- Turning column of a 6 kg welding robot. Datum: turning axis at floor level; x forward, y left, z up.
- Bolts down on a reducer case: face z 144, body 182 rising 14 mm, eight M10 on 204. A gear 144 across turns above it, up to z 180.
- Upright motor 90 mm off the axis, at x −78, y 45: face z 232, pilot 95, four M8 on 130. Its pinion's 62 mm bearing sits at z 189 to 203.
- Shoulder axis along y at x 150, z 405. From the right, a reducer: body 145, flange 170, sixteen M6 on 157, flange seat y −40. From the left, a motor: face y −4, pilot 95, four M8 on 130.
- A 36 mm buffer on the base, z 130 to 149, 148 mm behind the axis, must stop it at 167° either way. The arm stops on an M16 screw in this piece's right side, at x 202, z 315.
- Wires rise on the axis in a 55 mm sleeve, with a 55 x 70 x 8 lip seal round it at z 188 to 196; some leave by an M25 gland.
- Peak 1,240 N m at the shoulder. Craned often, as a robot of about 163 kg that hangs upright from an eye bolt on its elbow. 400 yearly.

This piece joins two axes at right angles and carries both motors, so its seats must stay true under 1,240 N m. I cast it in ductile iron, on its side round two cores. One of them also forms the back of the shoulder cheek. Side faces have about 1.1° of draft.

Accuracy comes from how it is bored. The shoulder's 145 mm reducer seat and 95 mm motor pilot are stepped bores cut from the right, on one axis. The upright motor's pilot and the 62 mm bearing seat are both cut from above. Underneath, a 152 mm room clears the gear by 4 mm all round.

The stop tab is 32 mm wide. With the 36 mm buffer at radius 148, half of each makes 34 mm, or 13°, so it strikes at 167°. Wires spread in a cast box on the right, which a cover closes. Two ears take M10 eye bolts. They sit at z 202, well below the robot's centre of mass, so a robot hung from them alone tips over: the elbow's eye bolt must hold it upright. The ears' cast tops slope by 1.1°, and on them an eye bolt's 25 mm collar would gape by 0.5 mm at one side. So each ear has a 26 mm spot face at z 202, square to the thread. That cuts at least 1.2 mm, so it cleans up even where the casting is 1 mm low, and leaves nearly 14 mm of thread.

The lip round the reducer's flange sets the cheek's radius. It is 5 mm thick at its mouth. A cheek 2.5 mm smaller in radius would leave 2.5 mm, too thin for a sand casting, whose outside varies by a millimetre or more.

The part in CadQuery (millimetres):

```python
"""Turret."""

import math
import cadquery as cq

UP, DOWN = cq.Vector(0, 0, 1), cq.Vector(0, 0, -1)
FRONT = cq.Vector(1, 0, 0)
LEFT, RIGHT = cq.Vector(0, 1, 0), cq.Vector(0, -1, 0)  # the robot's own sides: the lower arm is on its right
PITCH = {3: 0.5, 4: 0.7, 5: 0.8, 6: 1, 8: 1.25, 10: 1.5, 16: 2, 25: 1.5}
DRAFT = 1.5
TAPER = math.tan(math.radians(DRAFT))
LEAD_IN = 0.5
SEAL_LEAD, SEAL_LEAD_ANGLE = 1.5, 30  # the cone over which an O-ring enters its bore
NOTCH_WIDTH, NOTCH_DEPTH, ZERO_PIN = 4, 2.2, 6  # for the gauge plate and the pin that set the axes to zero
DRILL_POINT = 140


def facing(at, out):
    """The plane at a point whose normal is out."""
    across = LEFT if abs(out.x) > 0.9 else FRONT
    return cq.Plane(cq.Vector(at), across - out * across.dot(out), out)


def polar(radius, angle):
    return radius * math.cos(math.radians(angle)), radius * math.sin(math.radians(angle))


def ring(at, out, pcd, angles, start=0):
    """Points on a bolt circle: so many at even steps, or one at each of the angles."""
    if isinstance(angles, int):
        angles = [start + 360 * k / angles for k in range(angles)]
    return [facing(at, out).toWorldCoords(polar(pcd / 2, a)) for a in angles]


SHOULDER_X, SHOULDER_Z = 150, 405
SHOULDER = cq.Vector(SHOULDER_X, 0, SHOULDER_Z)
J1_SERVO_SIDE, J1_SERVO_PILOT, J1_SERVO_PCD = 110, 95, 130
J2_SERVO_PILOT, J2_SERVO_PCD = 95, 130
J2_CYCLOID_FLANGE, J2_CYCLOID_BODY, J2_CYCLOID_FLANGE_TO, J2_CYCLOID_PCD = 170, 145, 42, 157  # size 170
CASE_SCREWS = 16
CASE_START = 180 / CASE_SCREWS
J1_BODY = 182
J1_PCD = 204
J1_START = 7.5
GEAR_MODULE = 1.5
GEAR_TEETH = 94
PINION_TEETH = 26
PINION_Z = 164
PINION_BEARING = (35, 62, 14)
STOP_THREAD = 16
TURRET_Z, SKIRT_R, SKIRT_TOP = 144, 127, 190
J1_MOTOR_ANGLE, J1_MOTOR_Z = 150, 232
J1_MOTOR = cq.Vector(*polar(GEAR_MODULE * (GEAR_TEETH + PINION_TEETH) / 2, J1_MOTOR_ANGLE), J1_MOTOR_Z)
CHEEK_R = 90.5  # to house the flange of the reducer in a cast lip of 5
CHEEK_FACE, CHEEK_BACK, J2_MOTOR_Y, J2_OUTPUT_Y = -80, -22, -4, -82
TURRET_SIDE = [(SHOULDER_X, SHOULDER_Z, CHEEK_R + 1.5), (24, 352, -34), (42, 246, 50), (-4, 161, 8), (128, 149, -4), (136, 137, 4), (152, 137, 4), (142, 352, 91)]
TURRET_FRONT = [(0, 157), (100, 160), (100, 500), (CHEEK_FACE, 500), (CHEEK_FACE, 276), (-100, 276), (-100, 160)]  # the column's underside and the cheek's face: y, z
CHEEK_FOOT, CHEEK_CONE = 316, 44  # where it leaves the pedestal; the slope from its rim to the motor's seat
CABLE_BOX = [(-128, 170, 7), (27, 170, 7), (11, 257, 7), (-145, 243, 7)]  # x, z, corner
CABLE_BOX_Y = -128
PEDESTAL = [(156, -14, 166, -92, 88, -26, 52, 58), (212, -14, 187, -88, 69, -44, 48, 58), (268, -14, 209, -79, 57, -67, 45, 58), (324, -14, 231, -72, 48, -98, 42, 58)]
SHOULDER_TOP = [PEDESTAL[-1], (333, -14, 231, -72, 45, -98, 40, 52), (341, -14, 228, -72, 38, -98, 34, 44), (346, -14, 222, -72, 28, -98, 25, 34)]
SHOULDER_SETBACK = 22
PEDESTAL_ROOM = [(205, 3, 170, -68, 58, -26, 38, 46), (250, 12, 188, -64, 48, -40, 35, 46), (288, 52, 203, -56, 40, -52, 33, 46), (311, 84, 212, -52, 36, -52, 32, 46)]
SCOOP = [(-41, [(88, 258, 8), (134, 252, 8), (116, 286, 8), (100, 283, 8)]), (-47, [(82, 255, 14), (144, 247, 14), (120, 292, 14), (96, 286, 14)]),
         (-90, [(58, 244, 20), (176, 234, 20), (130, 293, 20), (84, 282, 20)])]
SCOOP_WALL, MOTOR_POCKET = 10, 28
J2_STOP_R, J2_STOP_ANGLE = 104, -60
PINION_SEAT_DEPTH = 24
J2_CASE_Y = J2_OUTPUT_Y + J2_CYCLOID_FLANGE_TO

# seats: at, out, steps (diameter, depth), diameters with a lead-in
TURRET_SEAT = ((0, 0, TURRET_Z), DOWN, [(J1_BODY, 16), (152, 44), (70, 52), (58, 58)], (J1_BODY, 70))
J1_MOTOR_SEAT = (J1_MOTOR, UP, [(J1_SERVO_PILOT, 8)], (J1_SERVO_PILOT,))
PINION_SEAT = (J1_MOTOR + DOWN * PINION_SEAT_DEPTH, UP, [(PINION_BEARING[1], 22)], (PINION_BEARING[1],))  # the outer ring floats in it: the motor locates the shaft
CHEEK_SEAT = (SHOULDER + LEFT * CHEEK_FACE, RIGHT,
              [(J2_CYCLOID_FLANGE + 1, J2_CASE_Y - CHEEK_FACE), (J2_CYCLOID_BODY, 52), (113, 66), (J2_SERVO_PILOT, J2_MOTOR_Y - CHEEK_FACE)],
              (J2_CYCLOID_BODY, J2_SERVO_PILOT))
J1_MOTOR_MOUTH, J2_MOTOR_MOUTH = (J1_MOTOR, UP, J1_SERVO_PILOT), (SHOULDER + LEFT * J2_MOTOR_Y, LEFT, J2_SERVO_PILOT)
TURRET_NOTCH = (cq.Vector(0, SKIRT_R, TURRET_Z), DOWN, LEFT, 8)

# holes: spots, out, diameter, depth, thread
J2_ZERO = cq.Vector(-78, 0, -52)
TURRET_ZERO = ([SHOULDER + J2_ZERO + LEFT * CHEEK_FACE], RIGHT, ZERO_PIN, 12)
BOND_TAP_SPOT = cq.Vector(105, 58, 250)
TURRET_BOND_TAP = ([BOND_TAP_SPOT], LEFT, 4, 11, 9)
TURRET_TAPS = (ring((0, 0, TURRET_Z), DOWN, J1_PCD, 8, J1_START), DOWN, 10, 26, 21)
J1_MOTOR_TAPS = (ring(J1_MOTOR, UP, J1_SERVO_PCD, 4, J1_MOTOR_ANGLE + 45), UP, 8, 19, 15)
CHEEK_TAPS = (ring(SHOULDER + LEFT * J2_CASE_Y, RIGHT, J2_CYCLOID_PCD, CASE_SCREWS, CASE_START), RIGHT, 6, 18, 15)
J2_MOTOR_TAPS = (ring(SHOULDER + LEFT * J2_MOTOR_Y, LEFT, J2_SERVO_PCD, 4, 45), LEFT, 8, 19, 15)
TURRET_COVER_TAPS = ([cq.Vector(x, CABLE_BOX_Y, z) for x, z in ((-118, 181), (14, 181), (2, 245), (-132, 233))], RIGHT, 4, 11, 8)
J2_STOP_TAP = (ring(SHOULDER + LEFT * CHEEK_FACE, RIGHT, 2 * J2_STOP_R, [J2_STOP_ANGLE]), RIGHT, STOP_THREAD, 32, 28)
GLAND_SPOT = cq.Vector(23, -107, 223)
TURRET_GLAND = ([GLAND_SPOT], cq.Vector(*polar(1, -DRAFT)), 25, 26, 13)
EYE_BOLTS = [cq.Vector(96, y, 208) for y in (-122, 122)]
EYE_BOLT_TAPS = (EYE_BOLTS, UP, 10, 24, 23)
EYE_BOLT_SPOTS = [(spot, UP, [(26, 6)]) for spot in EYE_BOLTS]  # the ears' cast tops slope; the collars need a square seat
GROMMET_SPOT = cq.Vector(55, 60, 240)
TURRET_GROMMET = ([GROMMET_SPOT], LEFT, 22, 32)
RELIEF_WAY = cq.Vector(*polar(1, 45))
TURRET_GREASE = ([RELIEF_WAY * SKIRT_R + UP * 174], RELIEF_WAY, 8, 54, 12)  # outlet beside the J1 gears
CHEEK_GREASE = ([SHOULDER + RIGHT * 27 + UP * (CHEEK_R + 1)], cq.Vector(0, *polar(1, 100)), 8, 38.5, 12)  # outlet on the motor's side of the J2 reducer


def level(z):
    return cq.Plane.named("XY", (0, 0, z))


def upright(y=0):
    """The plane across the robot at y, which faces its right."""
    return cq.Plane.named("XZ", (0, y, 0))


def outline(points, plane):
    """A polygon; a third number rounds that corner."""
    corners = []
    for before, point, after in zip(points[-1:] + points[:-1], points, points[1:] + points[:1]):
        at = cq.Vector(*point[:2])
        back = (cq.Vector(*before[:2]) - at).normalized()
        ahead = (cq.Vector(*after[:2]) - at).normalized()
        setback = point[2] / math.tan(back.getAngle(ahead) / 2) if len(point) > 2 else 0
        corners.append((at + back * setback, at + ahead * setback, setback))
    start = corners[0][1]
    path = cq.Workplane(plane).moveTo(start.x, start.y)
    for enter, leave, setback in corners[1:] + corners[:1]:
        path = path.lineTo(enter.x, enter.y)
        if setback:
            path = path.tangentArcPoint((leave.x, leave.y), relative=False)
    return path.close()


def wrap(circles, plane, inset=0):
    """The outline of a band laid anticlockwise round circles (x, y, radius); a negative radius is a hollow."""
    circles = [(cq.Vector(x, y), r - inset) for x, y, r in circles]
    spans = []
    for (a, ra), (b, rb) in zip(circles, circles[1:] + circles[:1]):
        way = b - a
        angle = math.atan2(way.y, way.x) - math.acos((ra - rb) / way.Length)
        normal = cq.Vector(math.cos(angle), math.sin(angle))
        spans.append((a + normal * ra, b + normal * rb))
    path = cq.Workplane(plane).moveTo(spans[0][0].x, spans[0][0].y)
    for (_, b), (c, _) in zip(spans, spans[1:] + spans[:1]):
        path = path.lineTo(b.x, b.y).tangentArcPoint((c.x, c.y), relative=False)
    return path.close()


def oblong(x0, x1, y0, y1, radius):
    return [(x0, y0, radius), (x1, y0, radius), (x1, y1, radius), (x0, y1, radius)]


def loft(sections, ruled=False):
    return cq.Workplane(obj=cq.Solid.makeLoft([section.val() for section in sections], ruled))


def turned(profile, at=(0, 0, 0), out=UP):
    """Revolves (radius, height) points about the line through at along out."""
    plane = facing(at, out)
    return outline(profile, cq.Plane(plane.origin, plane.xDir, plane.yDir * -1)).revolve(360, (0, 0, 0), (0, 1, 0))


def drill(spots, out, d, depth, thread=0):
    r = (d - PITCH[d] if thread else d) / 2
    wall = [(d / 2, 1), (d / 2, -thread), (r, -thread)] if thread else [(r, 1)]
    hole = turned([(0, 1), *wall, (r, -depth), (0, -depth - r / math.tan(math.radians(DRILL_POINT / 2)))]).val()
    return cq.Workplane().newObject([hole.moved(facing(spot, out).location) for spot in spots])


def bore(at, out, steps, fits=()):
    profile, top = [(0, 0)], 0
    for d, depth in steps:
        profile += [(d / 2 + LEAD_IN, -top), (d / 2, -top - LEAD_IN)] if d in fits else [(d / 2, -top)]
        profile.append((d / 2, -depth))
        top = depth
    return turned(profile + [(0, -top)], at, out)


def seal_lead(at, out, d):
    flare = SEAL_LEAD * math.tan(math.radians(SEAL_LEAD_ANGLE))
    return turned([(0, 0), (d / 2 + flare, 0), (d / 2 - flare, -2 * SEAL_LEAD), (0, -2 * SEAL_LEAD)], at, out)


def zero_notch(at, out, side, length):
    plane = cq.Plane(at + side * NOTCH_WIDTH, side, out)
    return cq.Workplane(plane).slot2D(2 * (NOTCH_WIDTH + NOTCH_DEPTH), NOTCH_WIDTH).extrude(-length)


def pedestal_section(z, back, front, back_right, back_left, front_right, front_left, shoulder):
    """A wedge, whose front corner on the motor's side is the round shoulder."""
    return outline([(back, back_right, 9), (front, front_right, 9), (front, 4), (front - SHOULDER_SETBACK, front_left, shoulder), (back, back_left, 9)],
                   level(z))


def scoop(wall=0):
    return loft([wrap(rim, upright(y + wall), -wall) for y, rim in SCOOP], ruled=True)


def turret_side(y):
    """The side outline, less the draft that it has taken at y."""
    return wrap(TURRET_SIDE, upright(y), abs(y) * math.tan(math.radians(1.1)))


def turret_column():
    """Pedestal, shoulder, cheek and stop tab: one face runs over the front of them all."""
    seat = CHEEK_R + 3 - (J2_MOTOR_Y - CHEEK_BACK) * math.tan(math.radians(CHEEK_CONE))
    return (
        loft([pedestal_section(*row) for row in PEDESTAL])
        .union(loft([pedestal_section(*row) for row in SHOULDER_TOP]))
        .union(cq.Workplane(origin=(0, CHEEK_BACK - 100, CHEEK_FOOT)).box(500, 100, 200, centered=(True, False, False)))
        .union(turned([(0, CHEEK_BACK), (CHEEK_R + 3, CHEEK_BACK), (seat, J2_MOTOR_Y), (0, J2_MOTOR_Y)], SHOULDER, LEFT))
        .intersect(outline(TURRET_FRONT, cq.Plane.named("YZ")).extrude(250, both=True))
        .union(outline(oblong(124, 180, -16, 16, 2), level(130)).extrude(34))  # J1 stop tab
        .intersect(loft([turret_side(y) for y in (-100, 0, 100)], ruled=True))
    )


def turret_deck():
    """The cable box, and the seat of the J1 motor behind it"""
    motor_seat = outline([(-138, 169, 7), (16, 169, 7), (4, J1_MOTOR_Z + 4), (-158, J1_MOTOR_Z + 4, 4)], upright()).extrude(119, taper=1.1)
    return (
        outline(CABLE_BOX, upright()).extrude(-CABLE_BOX_Y, taper=1.1)
        .union(motor_seat.mirror("XZ"))
        .intersect(outline([(30, -130), (30, 20), (-20, 118, 40), (-148, 118, 60), (-162, 0), (-162, -130)], level(0)).extrude(SHOULDER_Z))
        .union(loft([outline(oblong(x, 8, 225, z, 3), upright(y)) for x, y, z in ((-47, -1, 251), (-22, 42, 250))]))  # roof of the cable way
    )


def turret_skin():
    ear = outline(oblong(72, 114, 186, 206, 7), upright()).extrude(138, taper=1.1).faces("<Y").edges().fillet(3)  # lifting ear
    return (
        turned([(0, TURRET_Z), (SKIRT_R, TURRET_Z), (SKIRT_R, SKIRT_TOP, 8), (0, SKIRT_TOP + 14)])
        .union(turret_column())
        .union(turret_deck())
        .union(ear.mirror("XZ"))
        .union(ear)
        .union(outline(oblong(-143, -119, 232, 253, 5), upright()).extrude(-CABLE_BOX_Y - 1, taper=1.1))  # boss over the cover's rear screw
        .union(turned([(0, -14), (11, -14), (10, 0), (0, 0)], BOND_TAP_SPOT, LEFT))
        .cut(scoop())
        .union(turned([(0, -24), (18, -24), (17, 0), (0, 0)], GROMMET_SPOT, LEFT))
        .union(outline(oblong(-10, GLAND_SPOT.x + 31 * TAPER, 203, 243, 3), upright(GLAND_SPOT.y + 31)).extrude(49, taper=DRAFT))  # pad of the gland
    )


def turret_room():
    """Cable box, cable way over the J1 bore and the hollow of the pedestal"""
    return (
        outline([(-120, 200, 5), (4, 200, 5), (-1, 239, 8), (-125, 228, 8)], upright(-40)).extrude(-CABLE_BOX_Y - 36)
        .union(outline(oblong(-32, 40, 200, 243, 6), upright(31)).extrude(99))
        .union(loft([pedestal_section(*row) for row in PEDESTAL_ROOM], ruled=True))
        .cut(scoop(SCOOP_WALL))
        .cut(motor_pockets(7)[0].translate((0, 0, -SCOOP_WALL)))
    )


def pinion_well():
    """The way of the J1 pinion from the motor down to the centre gear"""
    ledge, floor = -PINION_SEAT_DEPTH, PINION_Z - 4 - J1_MOTOR_Z
    return turned([(0, floor), (24, floor, 3), (24, ledge), (42, ledge, 5), (42, 6), (0, 6)], J1_MOTOR)


def motor_pockets(wall=0):
    """The milled seats of the J1 and the J2 motor."""
    half = J1_SERVO_SIDE / 2 + 1 + wall
    planes = cq.Plane(J1_MOTOR, cq.Vector(*polar(1, J1_MOTOR_ANGLE)), UP), facing(SHOULDER + LEFT * J2_MOTOR_Y, LEFT)
    return [outline(oblong(-half, half, -half, half, 11), plane).extrude(MOTOR_POCKET) for plane in planes]


turret = turret_skin().cut(turret_room()).cut(pinion_well())
for pocket in motor_pockets():
    turret = turret.cut(pocket)
for seat in (TURRET_SEAT, J1_MOTOR_SEAT, PINION_SEAT, CHEEK_SEAT, *EYE_BOLT_SPOTS):
    turret = turret.cut(bore(*seat))
for holes in (TURRET_TAPS, J1_MOTOR_TAPS, CHEEK_TAPS, J2_MOTOR_TAPS, TURRET_COVER_TAPS, J2_STOP_TAP,
              TURRET_GLAND, TURRET_GROMMET, EYE_BOLT_TAPS, TURRET_GREASE, CHEEK_GREASE, TURRET_ZERO, TURRET_BOND_TAP):
    turret = turret.cut(drill(*holes))
for mouth in (J1_MOTOR_MOUTH, J2_MOTOR_MOUTH):
    turret = turret.cut(seal_lead(*mouth))
turret = turret.cut(zero_notch(*TURRET_NOTCH))

result = turret
```
